A lift in an automatic vehicle is driven by a horizontal 06B roller chain that runs along a side wall, close to live 24 V charging contacts. The part leads the chain and keeps it off them.

Datum: wall face, chain mid-plane, midpoint of the part.
- Chain: centre line 17.5 mm from the wall; 8.2 mm across its plates, up to 13.5 mm high over its pins; 0.48 m/s, both ways.
- Wall: two M5 threads, 90 mm apart, 12 mm below the mid-plane.
- Contacts: two, with axes 39 mm from the wall, one 103 mm towards the bearing block and one 15 mm the other way; metal up to 31 mm from the wall. Their studs rise to 17.4 mm above the mid-plane. Their insulators end 19.6 mm below it.
- A bearing block begins 129 mm along. The chain is joined by hand 145 mm the other way; leave 15 mm there.
- Splashes and chain oil occur.
- 400 a year.

The part must insulate and let steel slide on it, so it is acetal. At 400 a year it is milled from bar, with no mould to pay for.

The groove is 10 wide, which leaves the 8.2 chain 0.9 a side: it is led, not gripped. Its floor lies 7 below the chain's mid-plane, and both its ends have a chamfer of 2, because the pins reach up to 6.75 down: with a floor only 6 down, they would run 0.75 into it and strike its ends if those were square. That still leaves 2.2 over the screw holes. The connecting link runs through the groove too, and reaches up to 3.3 further on its clip's side, so it must be closed with the clip on top. The groove's sides flare by 2 at both mouths, so that a swinging link does not catch.

The wall on the contact side is 5.5 thick and rises to 26 above the chain's mid-plane, more than 8 over the highest stud. The other wall rises only 6 above the mid-plane. The top stays open, so the chain drops in.

At 28 wide the part stays 3 clear of the contacts' metal. Its length of 250 ends 4 short of the bearing block and leaves 20 to the chain joint. Two 5.5 holes cross the solid bed under the groove, so long M5 screws reach the wall without touching the chain.

The part in CadQuery (millimetres):

```python
"""Chain slide. Two in line lead a long run of the chain, with 0.9 to each side; the connecting link is closed between them. x = 0 lies on the side wall, and z = 0 on the part's underside, 18 below the chain's mid-plane.
The inner wall parts the chain from the charging contacts, and stands 8.6 above their studs when they are pushed right up.
The groove's floor lies 7 below the chain's mid-plane, 0.25 clear of the pins."""

import cadquery as cq

SLIDE = (28, 250, 11)
SLIDE_SCREWS_Y, SLIDE_SCREW_Z = (-45, 45), 6
SLIDE_GROOVE_X, SLIDE_GROOVE_W, SLIDE_BARRIER, SLIDE_WALL, SLIDE_LEAD_IN = -17.5, 10, 33, 13, 2  # both walls' heights count from the groove's floor

width, length, bed = SLIDE
groove_x0 = SLIDE_GROOVE_X - SLIDE_GROOVE_W / 2
groove_x1 = SLIDE_GROOVE_X + SLIDE_GROOVE_W / 2

part = (
    cq.Workplane("XZ")
    .polyline([
        (-width, 0),
        (0, 0),
        (0, bed + SLIDE_WALL),
        (groove_x1, bed + SLIDE_WALL),
        (groove_x1, bed),
        (groove_x0, bed),
        (groove_x0, bed + SLIDE_BARRIER),
        (-width, bed + SLIDE_BARRIER),
    ])
    .close()
    .extrude(length / 2, both=True)
)

# lead-in around both ends of the groove
groove_ends = cq.selectors.BoxSelector(
    (groove_x0 - 1, -length, bed - 1),
    (groove_x1 + 1, length, bed + SLIDE_BARRIER - 1),
)
part = part.faces("|Y").edges(groove_ends).chamfer(SLIDE_LEAD_IN)

screw_holes = (
    cq.Workplane("YZ")
    .pushPoints([(y, SLIDE_SCREW_Z) for y in SLIDE_SCREWS_Y])
    .circle(5.5 / 2)
    .extrude(width + 1, both=True)
)

result = part.cut(screw_holes)
```
